Between each drone motor and its plastic pod goes a carrier that takes the motor's load to the pod's metal posts. Quantity: 80 a year.

All from the rotor axis. The motor's foot is 44 mm across, with four M3 threads, 4.5 mm deep, on a 25 mm circle at 45° to the arm; its hub needs an 11 mm relief. The foot is open between its four arms, and cooling air should pass there. The spinning bell, 52 mm across, starts 5 mm above your top face. The pod is 66 mm across and open to 55 mm inside. Its four posts are 6 mm metal spacers with M3 bores, at 25.5 mm radius and also at 45°; screws come up through them from below. The motor's leads come up through the pod 20.8 mm from the axis, toward the arm.

Thrust is 36 N and peak torque 0.85 N m. Rain and vibration.

Everything lies in one plane, so this is a flat disc, laser-cut from 2 mm 6061 and anodised. At 61 mm it covers the posts with 2.9 mm of metal outside their holes and stays within the pod.

Each quarter of the thrust, 9 N, has 13 mm to travel from motor screw to post. That is 117 N mm on a strip about 17 mm wide, or roughly 10 MPa.

The posts' screws need threads that cannot be held with a spanner under the bell. Self-clinching M3 nuts in 4.2 mm holes solve this: they stand 1.5 mm high, clear of both the motor's foot and the bell.

Three 15 x 7 mm slots let air through between the foot's arms. The fourth gap, toward the arm, has a 10 mm hole for the leads, sized for a grommet so that the edge cannot cut them.

CAD program (CadQuery, mm):

```python
"""Motor plate."""

import cadquery as cq

CLEAR_M3 = 3.4
CLINCH_HOLE = 4.2
POST_R = 25.5
MOTOR_PLATE_D, MOTOR_PLATE_T = 61, 2
AIR_SLOT_R, LEAD_U, LEAD_HOLE = 21, -20.8, 10
MOTOR_BOLT_R, MOTOR_RELIEF = 12.5, 11  # motor foot: 4 x M3 on a 25 circle

plate = (
    cq.Workplane("XY")
    .circle(MOTOR_PLATE_D / 2)
    .pushPoints([(0, 0)]).circle(MOTOR_RELIEF / 2)
    .polarArray(MOTOR_BOLT_R, 45, 360, 4).circle(CLEAR_M3 / 2)
    .polarArray(POST_R, 45, 360, 4).circle(CLINCH_HOLE / 2)
    .pushPoints([(LEAD_U, 0)]).circle(LEAD_HOLE / 2)
    .polarArray(AIR_SLOT_R, -90, 180, 3).slot2D(15, 7, 90)
    .extrude(MOTOR_PLATE_T)
)

result = plate
```
